- Carries the stator of a 15 kW spindle motor and takes its heat, about 2 kW, into water.
- Datum: front face, which seats on the housing. Six M5 screws come through the housing on a 147 circle, the first at the top. A fixed spigot, 132 across, reaches 6 into the front end.
- Housing bore: 162 up to 12, widening to 164 at 16. The sleeve slides in front first, past both water ports.
- Water with inhibitor: up to 8 l/min and 7 bar; in at 21 (36° clockwise from the top, seen from the front), out at 281 (216°). None may escape at either end.
- Stator core: 150.09 across, 200 long, front end at 61, shrunk in from the rear. It must hold 48 Nm when warm.
- Winding ends: 136 across, reaching 40 beyond the core at both ends, to be kept clear of metal.
- Room: 312 long, up to the head of an earth screw that reaches 152 across.
- 300 needed a year.

Steel comes first. Aluminium would conduct better, but 50 K warmer it would outgrow the core by 11 × 10⁻⁶ × 150 × 50 = 0.08 mm, nearly all of the 0.09 mm shrink fit. C45 tube grows with the core.

The sleeve is turned, and its bore is honed. Nine ring grooves, 24 wide and about 3 deep, leave 4 mm of wall over the stator. Water splits both ways round each ring, at up to 133,000/(2 × 72) = 920 mm/s. Flats about 42 wide, milled across the lands on alternate sides, send it half a turn round before it moves on. A helix would need no flats, but rings are plain turning.

The front end is 2 mm smaller in diameter, so that its O-ring passes the ports untouched. It is also thicker, to hold the M5 threads, with a 136 bore that clears the spigot. Behind it the bore opens to 144 and leaves 4 mm round the winding. A shoulder there stops the core.

The part in FreeCAD (millimetres):

```python
"""Cooling sleeve. Ring grooves for the water, joined by flats on alternate sides.

Z runs rearward along the axis, and the front face, the datum, stands at Z = 144. X points to the top.
"""

from math import radians, tan
import FreeCAD as App
import Part
from FreeCAD import Vector


def spaced(count, first=0):
    return tuple(first + k * 360 / count for k in range(count))


M5 = (5, 0.8)  # diameter, pitch
JACKET_PLAY = 0.06
CORE_Z = 205
STATOR_R = 75
JACKET_R = 82
JACKET_Z = 144
JACKET_END = 450
JACKET_TIP_R = JACKET_R - 1  # stepped, so that the front O-ring passes the ports without touching
WATER_Z = 160
WATER_PITCH = 31
WATER_W = 24
WATER_DEPTH = 3
WATER_GROOVES = 9
WATER_IN_A = 36
WATER_OUT_A = 216
JACKET_SCREW_R, JACKET_SCREWS = 73.5, spaced(6)
# Radius, z and, at some corners, the chamfer
JACKET = ([(JACKET_TIP_R - JACKET_PLAY, JACKET_Z, 1), (JACKET_TIP_R - JACKET_PLAY, WATER_Z + 1), (JACKET_R - JACKET_PLAY, WATER_Z + 1),
           (JACKET_R - JACKET_PLAY, JACKET_END, 1)],
          [(68, JACKET_Z, 0.5), (68, 163), (72, 163), (72, CORE_Z), (STATOR_R, CORE_Z), (STATOR_R, JACKET_END, 1)])
# Grooves: floor radius, mouth radius, z, width
JACKET_RELIEF = (STATOR_R + 0.4, STATOR_R, CORE_Z, 3)
JACKET_SEALS = [(r - 2.4, r, z, 4) for r, z in ((JACKET_TIP_R, 149), (JACKET_R, 438))]
JACKET_GROOVES = [(JACKET_R - WATER_DEPTH, JACKET_R, WATER_Z + k * WATER_PITCH, WATER_W) for k in range(WATER_GROOVES)]
CROSSINGS = [(WATER_IN_A if k % 2 else WATER_OUT_A, g[2] + (WATER_PITCH + WATER_W) / 2) for k, g in enumerate(JACKET_GROOVES[:-1])]


def ring(points):
    """Revolves a closed outline in the XZ plane round the Z axis."""
    face = Part.Face(Part.makePolygon(points + points[:1]))
    return face.revolve(Vector(0, 0, 0), Vector(0, 0, 1), 360)


def turned(section, grooves=()):
    """Revolves a section and cuts its grooves."""
    points = section[0] + section[1][::-1]
    corners = [Vector(p[0], 0, p[1]) for p in points]
    outline = []
    for i, p in enumerate(points):
        corner = corners[i]
        if len(p) == 3:
            for other in (corners[i - 1], corners[(i + 1) % len(corners)]):
                outline.append(corner + (other - corner).normalize() * p[2])
        else:
            outline.append(corner)
    body = ring(outline)
    for floor, mouth, z, width in grooves:
        over = 0.1 if mouth > floor else -0.1
        low, high = sorted((floor, mouth + over))
        body = body.cut(ring([Vector(low, 0, z), Vector(high, 0, z), Vector(high, 0, z + width), Vector(low, 0, z + width)]))
    return body


def screw_hole(pos, d, depth, thread_d, thread_depth):
    """A threaded blind hole along +Z that ends in the drill's point."""
    drill = Part.makeCylinder(d / 2, depth, pos)
    point = Part.makeCone(d / 2, 0, d / 2 * tan(radians(31)), pos + Vector(0, 0, depth))
    thread = Part.makeCylinder(thread_d / 2, thread_depth, pos)
    return drill.multiFuse([point, thread]).removeSplitter()


part = turned(JACKET, [JACKET_RELIEF, *JACKET_SEALS, *JACKET_GROOVES])

screw = screw_hole(Vector(JACKET_SCREW_R, 0, JACKET_Z), 4.2, 15.5, M5[0], 13)
for a in JACKET_SCREWS:
    part = part.cut(screw.rotated(Vector(0, 0, 0), Vector(0, 0, 1), a))

height = WATER_PITCH - WATER_W + 2
for a, z in CROSSINGS:
    flat = Part.makeBox(4, JACKET_R, height, Vector(JACKET_R - WATER_DEPTH + 0.2, -JACKET_R / 2, z - height / 2))
    part = part.cut(flat.rotated(Vector(0, 0, 0), Vector(0, 0, 1), a))

result = part.removeSplitter()
Part.show(result)
```
